A motor's brush holder is open at the back, and its brushes and springs would fall out. Close it. Zero is the holder's rear edge.
- Holder: about 31.7 mm across at that edge, with a 12 mm commutator turning in its centre
- Its brush channel runs along 90° and 270°, 4.2 mm wide, and narrows to 4.1 mm for the spring seats, from 13.2 to 14.7 mm radius
- The springs are 3.6 mm across; their upper side lies 1.9 mm below the edge and must not ride up
- Two live terminals, 2.8 x 0.8 mm, come out at 14.3 mm radius, at 150° and 210°, flat side facing the axis
- Two 1 mm assembly wires pass at 9.5 mm along the channel, 2.1 mm to its 0° side
- The metal end shield around it has a 32 mm room that ends 1.7 mm behind the edge
- 48 V, hot, graphite dust
- 800 a year

The cap lies between live terminals and a metal shield, close to the commutator, so it is moulded in PPS-GF40, which insulates and bears the heat.

It is a flat disc, 31.8 mm across and 1.5 mm thick, with a 13.5 mm centre hole that clears the commutator by 0.75 mm. Two lugs, 4.0 x 1.4 mm and 1.7 mm long, drop into the spring seats. They locate the cap in the channel and end 0.2 mm above the springs, so the springs can't climb. The lugs have 2° of draft.

Slots of 1.0 x 3.0 mm pass the terminals with 0.1 mm a side. Two 1.2 mm holes let the hold-back wires be drawn out after assembly. The cap is bonded to the holder.

Only 0.2 mm remains between its back and the shield. The mould parts and gates at that flat back, so the gate's stub has to be trimmed flush.

The model, in CadQuery:

```python
"""Brush cap."""

import cadquery as cq

FLOAT = 0.1  # end play
DRAFT = 0.5
BRUSH_W = 4
BRUSH_L = 7
BRUSH_BACK = 11.2
HOLD_D = 1.2
HOLD_R = 9.5
SPRING_D = 3.6
SPRING_FITTED = 3.5
SPRING_SEAT_L = 1.5
TAB_W = 2.8
TAB_T = 0.8
TERMINAL_R = 14.3
TERMINAL_ANGLES = (150, 210)
COVER_ROOM_D = 32
COVER_WALL = 1.5
COVER_HOLE = 13.5
COVER_PLAY = 0.2
SPRING_SEAT_R = BRUSH_BACK + SPRING_FITTED
CHANNEL_W, CHANNEL_L = BRUSH_W + COVER_PLAY, BRUSH_L + COVER_PLAY
SEAT_LEDGE = (CHANNEL_L - SPRING_D - COVER_PLAY) / 2

HOLD_PLACES = [(CHANNEL_W / 2, side * HOLD_R) for side in (1, -1)]

terminal_slots = (
    cq.Workplane("XY")
    .polarArray(TERMINAL_R, TERMINAL_ANGLES[0], TERMINAL_ANGLES[1] - TERMINAL_ANGLES[0], 2)
    .rect(TAB_T + COVER_PLAY, TAB_W + COVER_PLAY)
    .extrude(COVER_WALL)
)
hold_holes = cq.Workplane("XY").pushPoints(HOLD_PLACES).circle(HOLD_D / 2).extrude(COVER_WALL)

# two lugs locate it in the channel and close the springs' seats
lugs = (
    cq.Workplane("YX")
    .pushPoints([(side * (SPRING_SEAT_R - SPRING_SEAT_L / 2), 0) for side in (1, -1)])
    .rect(SPRING_SEAT_L - FLOAT, BRUSH_W)
    .extrude(SEAT_LEDGE, taper=4 * DRAFT)
)

cap = (
    cq.Workplane("XY")
    .circle((COVER_ROOM_D - COVER_PLAY) / 2)
    .circle(COVER_HOLE / 2)
    .extrude(COVER_WALL)
    .cut(terminal_slots)
    .cut(hold_holes)
    .union(lugs)
)

result = cap
```
